A racing quadcopter needs its video transmitter held out behind the body, so that its antenna stands clear of the frame. The transmitter is a sleeved block 22 wide, 33 long and 9.5 mm high, without screw holes, and its antenna jack points rearward.

Take the centre of the craft as datum, with y toward the tail. The block is centred at y = 122 mm, its bottom level with the body's underside, which ends at y = 102. Four M3 screws enter the body from below at (±15, 74.5) and (±5, 94). Transmitter and antenna weigh 18 g together, centred near y = 148, and see 5 g in a pull-out. The craft lands on damp grass, and twenty are built a year.

The block hangs behind the last screws, so I check bending there first. At 5 g, 18 g weighs 0.9 N, and its lever to y = 94 is 54 mm. The plate is 33 mm wide at that line, less two 3.4 mm holes. In 3 mm plywood that makes 0.9 x 54 x 6 / (26 x 3²) = 1.2 MPa, so nothing stronger is needed. Laser cutting suits twenty a year, and varnish keeps damp out.

With no screw holes in the transmitter, cable ties hold it. Three pairs of slots, 3 x 2.2 mm, have their inner faces 22 mm apart, exactly the block's width, so the ties run straight up its sides. Outside each slot 1.8 mm of wood remains. The plate reaches y = 140, just past the block, and its rear corners are cut off. At the front, two ears surround the forward screws, with 1.7 mm of wood beside the holes at the thinnest place.

The part in CadQuery (millimetres):

```python
"""Tail plate."""

import cadquery as cq

PLY = 3
M3_CLEAR = 3.4  # laser-cut holes


def both(*points):
    """Each place on the left and on the right."""
    return [(side * x, y) for x, y in points for side in (1, -1)]


TAIL_FRONT = both((15, 74.5))
TAIL_REAR = both((5, 94))
TAIL_ROOT = (20, 74.5)
TAIL_W = 15
TAIL_KNEE = 102
TAIL_HALF = [(0, 79.5), (4, 77), (7.5, 77), (7.5, 69), (14, 69), TAIL_ROOT, (TAIL_W, TAIL_KNEE), (TAIL_W, 135), (10, 140)]  # a sound web beside the front screws
TIE_X, TIE_SLOT = 12.1, (3, 2.2)  # slots wide enough for the laser
TIES = [(107.5, 180), (119.5, 0), (130, 180)]  # y, and the turn that puts the head left or right


def mirrored(points):
    return [(-x, y) for x, y in reversed(points)]


def whole(half):
    """A symmetric outline from its left half."""
    return half + [p for p in mirrored(half) if p[0]]


plate = (
    cq.Workplane("XY")
    .polyline(whole(TAIL_HALF))
    .close()
    .pushPoints(TAIL_FRONT + TAIL_REAR)
    .circle(M3_CLEAR / 2)
    .pushPoints(both(*[(TIE_X, y) for y, _ in TIES]))
    .rect(TIE_SLOT[1], TIE_SLOT[0])
    .extrude(PLY)
)

result = plate
```
